Design the small piece that passes a spring's force to a 4 mm cross pin. The pin sits in a lever that swings over a dead centre and snaps a switch open or closed.

A 6.8 mm guide rod runs through the spring, and its forked tail straddles the pin and slides past it by up to 9.5 mm. The seat must let the rod through, keep its tail centred on the pin, and stay on the pin while the lever turns.

The spring is 7.0 mm inside and 11.4 mm outside, and its end has to rest 5.5 mm from the pin's axis. It pushes with 105 to 328 N and never lets go. The lever's two cheeks are 11.6 mm apart, and its 6 mm pivot pillar is 14.1 mm beyond the pin.

Grease is applied on assembly only; the life is 8,000 operations. There are two in each switch, 40,000 a year.

The rod has to pass through the middle of the seat, so the force must go round it. That makes the seat a bush, with a saddle cut across one end for the pin.

The bore is 7 mm, 0.2 mm over the rod. The outside is 11 mm, which leaves 0.3 mm to each cheek and still carries nearly the full width of the spring's wire.

The saddle is 4.4 mm wide with a round bottom, so the pin can turn in it. Its horns reach 4.5 mm past the pin's axis and keep the seat, and with it the rod's tail, from slipping off sideways. They end 6.6 mm short of the pivot pillar.

The pin bears on 2 mm of wall at each side: 328 / (2 x 2 x 4) = 21 MPa, rubbing at every stroke. So the seat is hardened and tempered 23MnB4. It is headed as a cup, pierced like a nut and slotted, and a drill rounds the saddle.

The model, in OpenSCAD:

```openscad
// Spring seat. A bush on the guide, with a saddle for the toggle pin; it keeps the guide's tail on the pin.

$fn = 96;

SEAT_D = 11;
SEAT_BORE = 7;
SEAT_EYE = 4.4;
SEAT_HEEL = 4.5;
SEAT_SHOULDER = 5.5;
SEAT_ROUND = 1;

eps = 0.01;

// A round piece about z, its upper rim rounded.
module turned(d, bottom, top, r) {
    rotate_extrude()
        hull() {
            translate([0, bottom]) square([d / 2, top - r - bottom]);
            translate([0, bottom]) square([d / 2 - r, top - bottom]);
            translate([d / 2 - r, top - r]) circle(r);
        }
}

// The saddle: a slot across the seat, open at the top.
module saddle() {
    rotate([90, 0, 90])
        linear_extrude(2 * SEAT_D, center = true)
            hull()
                for (z = [0, 2 * SEAT_HEEL])
                    translate([0, z]) circle(d = SEAT_EYE);
}

difference() {
    turned(SEAT_D, -SEAT_SHOULDER, SEAT_HEEL, SEAT_ROUND);
    translate([0, 0, -SEAT_SHOULDER - eps])
        cylinder(d = SEAT_BORE, h = SEAT_SHOULDER + SEAT_HEEL + 2 * eps);
    saddle();
}
```
